This pinion drives the output gear of a servo: 33 teeth, module 0.5, profile shift -0.35, at 11 mm centres, with a reduction of 3:1. It turns on a fixed, hardened 1.99 mm pin. Seen from the underside of the output gear, that gear's teeth end at 4.9 mm, a lower gear on the same pin ends at 0.25 mm, and a bush closes the space at 7.8 mm. A hardened steel wheel, 2.4 mm thick, sits from 5.2 to 7.6 mm and brings in 1.0 N m at stall. The two meshes together press the pinion onto its pin with about 500 N. Play on the pin shows directly at the servo's arm, so it should stay near 0.02 mm. The yearly need is 20,000.

A 3:1 ratio gives 11 teeth, and a profile shift of +0.35 keeps the 11 mm centres. The root circle is 4.6 mm, which leaves 1.3 mm of steel round the bore. It is turned from 16MnCr5, reamed, hobbed and case-hardened on its working teeth.

The upper 2.5 mm of the teeth are turned down to 5.9 mm as a toothed stub for the wheel. The stub stays soft so that it can yield to the hardened wheel when the two are pressed together.

That press closes the bore underneath. I therefore ease the bore to 2.05 mm under the stub and let the pinion run only on the hardened part, at 2.01 mm. This gives 0.02 mm of play on the pin. The running length is 4.6 mm after its lead-in, so the bearing pressure is 500 / (1.99 x 4.6) = 55 MPa at stall.

The model, in CadQuery:

```python
"""Third pinion. It runs on its hardened length; the bore is eased under the soft stub, which closes when the wheel is pressed on.
Drawn upside down: z = 0 is the stub's end, 7.7 mm above the underside of the output gear, and z runs down from there."""

from math import acos, cos, pi, radians, sin, tan
import cadquery as cq

COVER_H = 3
MIDDLE_H = 20.7
SEAM_Z = COVER_H + MIDDLE_H
LEAD_IN = 0.3
DECK_REBATE = 2


class Gear:
    def __init__(self, module, teeth, shift, backlash=0.02, pressure=20):
        self.module = module
        self.teeth = teeth
        self.shift = shift
        self.backlash = backlash
        self.pressure = pressure

    @property
    def tip_d(self):
        return self.module * (self.teeth + 2 + 2 * self.shift)

    @property
    def root_d(self):
        return self.module * (self.teeth - 2.5 + 2 * self.shift)


THIRD_PINION = Gear(0.5, 11, 0.35, 0.01)
THRUST_PLAY = 0.1
GEAR_GAP = 0.2
WHEEL_GAP = 0.3
DECK_T = 1.5
DECK_Z = SEAM_Z - DECK_REBATE
FIRST_W, SECOND_W, THIRD_W, OUTPUT_W = 1, 1.6, 2.4, 4.9
FIRST_Z = DECK_Z + DECK_T + GEAR_GAP
SECOND_Z = FIRST_Z + FIRST_W + WHEEL_GAP
OUTPUT_Z = SECOND_Z + SECOND_W
THIRD_PINION_Z = OUTPUT_Z + WHEEL_GAP
THIRD_Z = OUTPUT_Z + OUTPUT_W + WHEEL_GAP
THIRD_STUB_L = THIRD_W + THRUST_PLAY
TRAIN_TOP = THIRD_Z + THIRD_STUB_L
THIRD_PINION_L = TRAIN_TOP - THIRD_PINION_Z
THIRD_STUB_D = 5.9
THIRD_BORE_D = 2.01
THIRD_EASED_D = 2.05  # the third pinion's bore under its stub


def polar(r, angle):
    return r * cos(angle), r * sin(angle)


def turned(*profile):
    """A solid of revolution about Z, from its half section as (diameter, z)."""
    return (
        cq.Workplane("XZ")
        .polyline([(d / 2, z) for d, z in profile])
        .close()
        .revolve(360, (0, 0, 0), (0, 1, 0))
    )


def half_tooth(gear, r):
    """Half the angle that an involute tooth covers at radius r."""
    pressure = radians(gear.pressure)
    base = gear.module * gear.teeth / 2 * cos(pressure)
    roll = acos(base / max(r, base))
    at_pitch = (pi / 2 + 2 * gear.shift * tan(pressure) - gear.backlash / gear.module) / gear.teeth
    return at_pitch + tan(pressure) - pressure - tan(roll) + roll


def toothed(gear):
    """The outline of a spur gear with a tooth on +X. The roots are round."""
    tip, root = gear.tip_d / 2, gear.root_d / 2
    rounding = 0.25
    foot = root + rounding * gear.module
    radii = [foot + (tip - foot) * k / 4 for k in range(5)]
    pitch = 2 * pi / gear.teeth
    outline = cq.Workplane("XY")
    for at in (k * pitch for k in range(gear.teeth)):
        rising, falling = ([polar(r, at + side * half_tooth(gear, r)) for r in radii] for side in (-1, 1))
        outline = (
            outline.spline(rising)
            .threePointArc(polar(tip, at), falling[-1])
            .spline(falling[::-1])
            .threePointArc(polar(root, at + pitch / 2), polar(foot, at + pitch - half_tooth(gear, foot)))
        )
    return outline.close()


def pinion_teeth(gear, length, stub_d, stub_l, lead_in):
    """Toothed from end to end; from z = 0 the teeth are turned down to a stub that carries the wheel."""
    waste = turned((stub_d - 2 * lead_in, 0), (2 * stub_d, 0), (2 * stub_d, stub_l), (stub_d, stub_l), (stub_d, lead_in))
    return toothed(gear).extrude(length).cut(waste)


bore = turned(
    (0, 0),
    (THIRD_BORE_D + 2 * LEAD_IN, 0),
    (THIRD_EASED_D, LEAD_IN - (THIRD_EASED_D - THIRD_BORE_D) / 2),
    (THIRD_EASED_D, THIRD_STUB_L),
    (THIRD_BORE_D, THIRD_STUB_L),
    (THIRD_BORE_D, THIRD_PINION_L - LEAD_IN),
    (THIRD_BORE_D + 2 * LEAD_IN, THIRD_PINION_L),
    (0, THIRD_PINION_L),
)

result = pinion_teeth(THIRD_PINION, THIRD_PINION_L, THIRD_STUB_D, THIRD_STUB_L, LEAD_IN).cut(bore)
```
